Flat sensor cables and servo leads run in an open channel under a gripper's servo frame. They need a cover that comes off for service.

Datum: x = 0 at the hand's front face, y = 0 on its centre plane; mm.
- The channel spans y = -15 to -9 and opens downward. Beyond it the duct's face is flat out to y = -20.75.
- At y = -9 a thin wall stands 3.5 below that face. At x = -91.5 a gear rack pushes this wall toward the channel with 28 N in steady work and 84 N at stall; the cover must prop it.
- Lengthwise, the cover fits between faces at x = -130.6 and x = -5.
- Two 2.9 thread-forming screws with washers at x = -75.5 and -38, both at y = -17.8.
- A moving drive is close by; no loose edges.
- Quantity: 10 a year.

A flat strip does this job, so it is laser-cut from 1 mm black acetal sheet; it needs no tool and no forming.

The strip is 124.6 mm long, which leaves 0.5 mm at each end. Its width of 11.75 mm runs from the duct's outer edge exactly to the thin wall. That inner edge is the working one: set against the wall before the screws are tightened, the strip takes the rack's push in its own plane, where a thin sheet is stiff. A lid that stopped short would leave the wall to bend alone.

The outer 5.75 mm lies on the duct's flat face and holds all four screws, clear of the cables. Holes of 3.2 mm give the 2.9 mm screws enough play to push the lid home. Corners are rounded to 1 mm.

The two screws at x = -75.5 and -38 alone would leave loose edges: the ends would run 54.6 mm and 32.5 mm past them, and 0.1 N from a cable would bow the rear end out by about 2 mm; the rack's push would also fall 16 mm beyond the rear screw. So the strip has two more 3.2 mm holes, at x = -118 and x = -12, both at y = -17.8. Only 12.1 mm and 6.5 mm then stand past the screws, the same 0.1 N moves the rear end by less than 0.1 mm, and the rack pushes between two screws. The duct's designer is asked for a 2.3 mm pilot hole 5.4 mm deep behind each added hole, for 2.9 x 6.5 screws with washers.

The model, in FreeCAD:

```python
"""Duct lid."""

import FreeCAD as App
import Part
from FreeCAD import Vector

LEAD_IN = 0.5
FRONT_FLOOR = 5
SERVO_W = 20
SERVO_Y = -10.75
FRAME_HALF = SERVO_W / 2 - SERVO_Y
FRAME_BACK = -130.6
DUCT_Y = -12
DUCT_W = 6
LID_T = 1
LID_SCREWS_X, LID_SCREW_Y, LID_HOLE, LID_CORNER = (-118, -75.5, -38, -12), -17.8, 3.2, 1  # the outer two hold the ends
LID_X = (FRAME_BACK + LEAD_IN, -FRONT_FLOOR - LEAD_IN)
LID_Y = (-FRAME_HALF, DUCT_Y + DUCT_W / 2)

lid = Part.makeBox(LID_X[1] - LID_X[0], LID_Y[1] - LID_Y[0], LID_T, Vector(LID_X[0], LID_Y[0], 0))
corners = [e for e in lid.Edges if abs(e.CenterOfMass.z - LID_T / 2) < 1e-6]
lid = lid.makeFillet(LID_CORNER, corners)

for x in LID_SCREWS_X:
    lid = lid.cut(Part.makeCylinder(LID_HOLE / 2, LID_T + 2, Vector(x, LID_SCREW_Y, -1)))

result = lid
Part.show(result)
```
